At each corner of a tracked robot, a guard must stop mud thrown up by the track. One design should serve all four corners; 800 a year. Take the outermost M6 bolt in the hull's wall as the datum; a second sits 80 mm inboard, level with it. A rail's flat underside lies 15 mm above the bolts, with an M6 bolt 133 mm out from the wall. That bolt is 110 mm inboard of the datum at the front and 85 mm at the rear. The track covers 30 to 210 mm from the wall. At the front it turns at a 141 mm radius, centred 50 mm inboard and 165 mm down. At the rear the radius is 115 mm, centred up to 55 mm outboard and 165 mm down.

A flat top under the rail and one downward slope follow the track's turn with a single cross fold. I use 1.5 mm S355 sheet, with both long edges turned down 26 mm to stiffen it. Either edge can then lie against the hull, so one piece fits left and right.

The top is 175 mm long and the slope 125 mm at 41°. Both lips carry the two 6.6 mm bolt holes, 50 and 130 mm from the fold. The rail's bolt sits 25 mm differently at front and rear, so the top has a long slot, repeated for the other hand.

Along the slope the lips taper from 26 to 10 mm. With the rear wheel fully outboard, they still clear the tread by about 5.5 mm.

The guard is 185 mm wide, so the track's outer 25 mm stays uncovered.

The model, in CadQuery:

```python
"""Mudguard. The knee is the origin; both edges are turned down, so one piece serves all four corners."""

import math
import cadquery as cq

RIGHT, LEFT = SIDES = (-1, 1)
CLEAR = {3: 3.4, 4: 4.5, 5: 5.5, 6: 6.6, 8: 9, 10: 11, 16: 17}  # clearance holes, by thread
HULL_W = 610
DECK_W = 940
GUARD_T, GUARD_W, GUARD_Z, GUARD_LIP, GUARD_TIP = 1.5, 185, 600, 26, 10  # the lips taper toward the tip
GUARD_FLAT, GUARD_KNEES, GUARD_DROP, GUARD_ANGLE = 175, (-820, 845), 125, 41
GUARD_HOLES = (130, 50)
GUARD_BOLT_Z = 585
GUARD_M = 6
STAY_ALONG = 55  # the rail's bolt sits this far along the rail from the corner where it turns inward
RAIL_L = 1300
SILL = (20, 40, 2)
RAIL_Y = (DECK_W + SILL[0]) / 2
CORNER_ANGLE = 50


def polar(length, angle):
    return cq.Vector(length * math.cos(math.radians(angle)), length * math.sin(math.radians(angle)))


Z = cq.Vector(0, 0, 1)
STAY = cq.Vector(RAIL_L / 2, RAIL_Y) + polar(STAY_ALONG, -CORNER_ANGLE)


def inner_face(points, thick):
    inward = [Z.cross((b - a).normalized()) for a, b in zip(points, points[1:])]
    return [p + (a + b) * (thick / (1 + a.dot(b))) for p, a, b in zip(points, inward[:1] + inward, inward + inward[-1:])]


def folded(plane, points, thick, radius, width):
    """Folded sheet, centred on the plane: its outer face runs through the points, turning left at each bend."""
    points = [cq.Vector(p) for p in points]
    inner = inner_face(points, thick)
    base = cq.Workplane(plane)
    sheet = base.workplane(offset=-width / 2).polyline(points + inner[::-1]).close().extrude(width)
    bends = [(p, radius) for p in inner[1:-1]] + [(p, radius + thick) for p in points[1:-1]]
    for corner, r in bends:
        middle = base.plane.toWorldCoords(corner).toTuple()
        sheet = sheet.edges(cq.selectors.NearestToPointSelector(middle)).fillet(r)
    return sheet


edge = GUARD_W / 2 - 2 * GUARD_T
lip = [(GUARD_W / 2, -GUARD_LIP), (GUARD_W / 2, 0), (edge - 10, 0)]
near, far = sorted(abs(knee) - STAY.x for knee in GUARD_KNEES)

guard = folded("XZ", [polar(GUARD_DROP, -GUARD_ANGLE), (0, 0), (-GUARD_FLAT, 0)], GUARD_T, GUARD_T, 2 * (edge - 3))
for slope, start, end in ((0, -GUARD_FLAT, -12), (GUARD_ANGLE, 12, GUARD_DROP)):
    side_lip = (
        folded("YZ", lip, GUARD_T, GUARD_T, end - start)
        .translate(((start + end) / 2, 0, 0))
        .rotate((0, 0, 0), (0, 1, 0), slope)
    )
    guard = guard.union(side_lip).union(side_lip.mirror("XZ"))

bolt_holes = (
    cq.Workplane("XZ")
    .pushPoints([(-back, GUARD_BOLT_Z - GUARD_Z) for back in GUARD_HOLES])
    .circle(CLEAR[GUARD_M] / 2)
    .extrude(GUARD_W, both=True)
)
taper = (
    cq.Workplane("XZ")
    .polyline([(GUARD_LIP, -GUARD_LIP), (GUARD_DROP, -GUARD_LIP), (GUARD_DROP, -GUARD_TIP)])
    .close()
    .extrude(GUARD_W, both=True)
    .rotate((0, 0, 0), (0, 1, 0), GUARD_ANGLE)
)
slots = (
    cq.Workplane("XY")
    .pushPoints([(-(near + far) / 2, side * (STAY.y - (HULL_W + GUARD_W) / 2)) for side in SIDES])
    .slot2D(far - near + 4 + CLEAR[GUARD_M], CLEAR[GUARD_M])
    .extrude(-GUARD_T)
)

result = guard.cut(bolt_holes).cut(taper).cut(slots)
```
